Please draw one stop that serves both ends of a saw carriage's travel. The carriage, 231 kg loaded, arrives at 0.5 m/s, and a rubber buffer on the fixed beam gives 15 mm.

The stop sits on an upright face of the carriage with two M6 threads, 50 mm apart along the travel. Measure from the line through them.

End A: the beam's wall is 29 mm from the seat. The buffer stands 12 mm out from that wall and covers heights +4 to +24. A lip of the beam passes at +27.

End B: the wall is 31 mm away, the buffer covers −15 to +5, and the lip passes at +8.

The stop must not touch wall or lip. 600 a year.

The energy is 0.5 x 231 x 0.5² = 29 J. Over 15 mm, with a force that rises evenly, the peak is 3.9 kN.

The stop is a foot of 80 x 25 x 8 mm with a nose 16 mm thick, 27 mm high. The nose clears the wall by 2 mm at A and 4 mm at B, and overlaps the buffer by 10 and 8 mm. At its root the bending stress is about 54 MPa, so S235 will do. Fillets of 6 mm ease the corners.

One shape fits both ends because the screw holes are off centre, 6 mm from one edge and 19 mm from the other. At A the long side points up and covers 15 mm of the buffer's height. At B the stop is turned over, covers the whole buffer and passes 2 mm under the lip.

It is milled from square bar: the profile in one clamping, then two 6.6 mm holes.

CAD program (FreeCAD, mm):

```python
"""Stop dog, drawn lying on its seat, z = 0. The line through the threads is the x axis; y points up at end A and down at end B."""

import FreeCAD as App
import Part
from FreeCAD import Vector


def both(half, middle=0):
    return middle - half, middle + half


DOG_NOSE = 16
DOG_T = 8
DOG_SCREWS = both(25)


def outline(points, y):
    """Face: a polygon through (x, z), standing at y."""
    corners = [Vector(x, y, z) for x, z in points]
    return Part.Face(Part.makePolygon(corners + corners[:1]))


def fillet(shape, points, r):
    """Round the edges whose middles are at the points."""
    edges = [e for e in shape.Edges if any((e.CenterOfMass - p).Length < 0.001 for p in points)]
    return shape.makeFillet(r, edges)


def drill(shape, points, d, depth):
    holes = [Part.makeCylinder(d / 2, depth, Vector(x, y, 0)) for x, y in points]
    return shape.cut(holes)


def make_stop_dog():
    nose = DOG_NOSE / 2
    profile = outline([(-40, 0), (40, 0), (40, DOG_T), (nose, DOG_T), (nose, 27), (-nose, 27), (-nose, DOG_T), (-40, DOG_T)], -6)
    p = profile.extrude(Vector(0, 25, 0))
    middle = -6 + 25 / 2
    p = fillet(p, [Vector(x, middle, DOG_T) for x in both(nose)], 6)
    p = fillet(p, [Vector(x, middle, 27) for x in both(nose)], 1)
    return drill(p, [(u, 0) for u in DOG_SCREWS], 6.6, DOG_T)


result = make_stop_dog()
Part.show(result)
```
